We need a double gear that idles on a gearbox's output shaft and passes drive between two nylon gears on a parallel axis 11.25 mm away. Heights are from the gearbox seam.

Input: a 9-tooth pinion, profile shift +0.4, tip radius 2.9, root 1.675, reaching up to 1.05 mm. Output: a 28-tooth wheel, shift −0.2, tip radius 7.5, root 6.275, from 2.95 to 4.65 mm. Both are module 0.5, 20°.

The shaft tapers from 5.58 mm diameter at −1.35 to 5.70 at 4.95. A fixed boss ends at −1.5 and a gear face begins at 4.95. A crown gear passes below at −1.7, and the housing wall is 9.85 mm from the shaft's axis.

The gear turns at about 920 rpm, greased, and carries up to 0.027 N m at stall. Quantity: 4,000 a year.

At module 0.5, a centre distance of 11.25 mm takes 45 teeth a pair. That fixes 36 teeth against the 9 and 17 against the 28, with opposite profile shifts so the centres stay put.

I mould both sets in one piece of acetal, which runs well against nylon. The 36-tooth wheel is 2 mm wide and its tip radius is 9.45 mm, 0.4 mm inside the housing. The 17-tooth part runs up to 4.8 mm, so it spans the whole width of its mate. It carries the larger force: 0.027 N m / 4.25 mm = 6.4 N.

The gear has 0.15 mm end play at each face and clears the crown gear by 0.35 mm. Its bore follows the shaft's taper with 0.15 mm play, so it bears along its full length. That leaves 0.7 mm of wall under the small gear's roots. Tooth roots are rounded at 0.15 mm.

CAD program (FreeCAD, mm):

```python
"""First gear."""

import math
import FreeCAD as App
import Part
from FreeCAD import Vector

SHAFT_D = 5.4
SHAFT_L = 37
FLAT_L = 8
IDLER_SEAT_D = 5.7
SHAFT_SHOULDER = SHAFT_L / 2 - FLAT_L
SHAFT_PLAY = 0.15
END_PLAY = 0.15
BORE_CHAMFER = 0.2
MODULE, PRESSURE_ANGLE, BACKLASH, ROOT_FILLET = 0.5, 20, 0.1, 0.15
FIRST_WHEEL = (36, -0.4, 1.3, 1.25)
FIRST_PINION = (17, 0.2, 1, 1.45)
FIRST_W = 2
FIRST_Z = -1.35
OUTPUT_Z = 4.95


def journal_bore(z):
    """The radius of a bore on the output shaft's long journal: it follows the journal's draft, so that its play is even."""
    return (SHAFT_D + (IDLER_SEAT_D - SHAFT_D) * (SHAFT_SHOULDER + z) / (SHAFT_SHOULDER + OUTPUT_Z) + SHAFT_PLAY) / 2


def involute(angle):
    return math.tan(angle) - angle


def half_tooth(gear, radius):
    """Half the angle that a tooth takes up at this radius."""
    teeth, shift, *_ = gear
    alpha = math.radians(PRESSURE_ANGLE)
    pitch_r = MODULE * teeth / 2
    thick = MODULE * (math.pi / 2 + 2 * shift * math.tan(alpha)) - BACKLASH / 2
    return thick / (2 * pitch_r) + involute(alpha) - involute(math.acos(min(pitch_r * math.cos(alpha) / radius, 1)))


def tip_radius(gear):
    teeth, shift, addendum, _ = gear
    return MODULE * (teeth / 2 + shift + addendum)


def tangent_arc(start, end, tangent):
    """An arc from start to end that leaves start along the unit vector tangent."""
    chord = end - start
    half = chord.Length / 2
    chord.normalize()
    middle = start + (tangent + chord) * (half / (1 + tangent.dot(chord)))
    return Part.Arc(start, middle, end)


def gear_face(gear, gap_on_x=False):
    """An involute spur gear's section with rounded roots, with a tooth or a gap on +x."""
    teeth, shift, _, dedendum = gear
    root, tip = MODULE * (teeth / 2 + shift - dedendum), tip_radius(gear)
    base = MODULE * teeth / 2 * math.cos(math.radians(PRESSURE_ANGLE))
    radii = [base + (tip - base) * f for f in (0, 0.15, 0.4, 0.7, 1)]
    step, land, foot = 2 * math.pi / teeth, half_tooth(gear, tip), half_tooth(gear, base)
    heel = foot + ROOT_FILLET / (root + ROOT_FILLET)
    polar = lambda r, a: Vector(r * math.cos(a), r * math.sin(a), 0)
    curves = []
    for k in range(teeth):
        at = step * (k + gap_on_x / 2)
        for s in (1, -1):
            spline = Part.BSplineCurve()
            spline.interpolate([polar(r, at + s * half_tooth(gear, r)) for r in radii])
            flank_end = polar(root + ROOT_FILLET, at + s * foot)
            curves += [
                spline,
                Part.LineSegment(polar(base, at + s * foot), flank_end),
                tangent_arc(flank_end, polar(root, at + s * heel), polar(-1, at + s * foot)),
            ]
        curves.append(Part.Arc(polar(tip, at - land), polar(tip, at), polar(tip, at + land)))
        curves.append(Part.Arc(polar(root, at + heel), polar(root, at + step / 2), polar(root, at + step - heel)))
    edges = Part.sortEdges([c.toShape() for c in curves])[0]
    return Part.Face(Part.Wire(edges))


def compound_gear(wheel, width, pinion, z, top, bore, gap_on_x):
    """bore: its radius at the wheel's underside and at the pinion's top."""
    lower = gear_face(wheel, gap_on_x).translated(Vector(0, 0, z)).extrude(Vector(0, 0, width))
    upper = gear_face(pinion, gap_on_x).translated(Vector(0, 0, z + width)).extrude(Vector(0, 0, top - z - width))
    gear = lower.fuse(upper)
    return gear.cut([
        Part.makeCone(bore[0] + BORE_CHAMFER, bore[0], BORE_CHAMFER, Vector(0, 0, z)),
        Part.makeCone(bore[0], bore[1], top - z - 2 * BORE_CHAMFER, Vector(0, 0, z + BORE_CHAMFER)),
        Part.makeCone(bore[1], bore[1] + BORE_CHAMFER, BORE_CHAMFER, Vector(0, 0, top - BORE_CHAMFER)),
    ])


top = OUTPUT_Z - END_PLAY

result = compound_gear(FIRST_WHEEL, FIRST_W, FIRST_PINION, FIRST_Z, top, (journal_bore(FIRST_Z), journal_bore(top)), False)
Part.show(result)
```
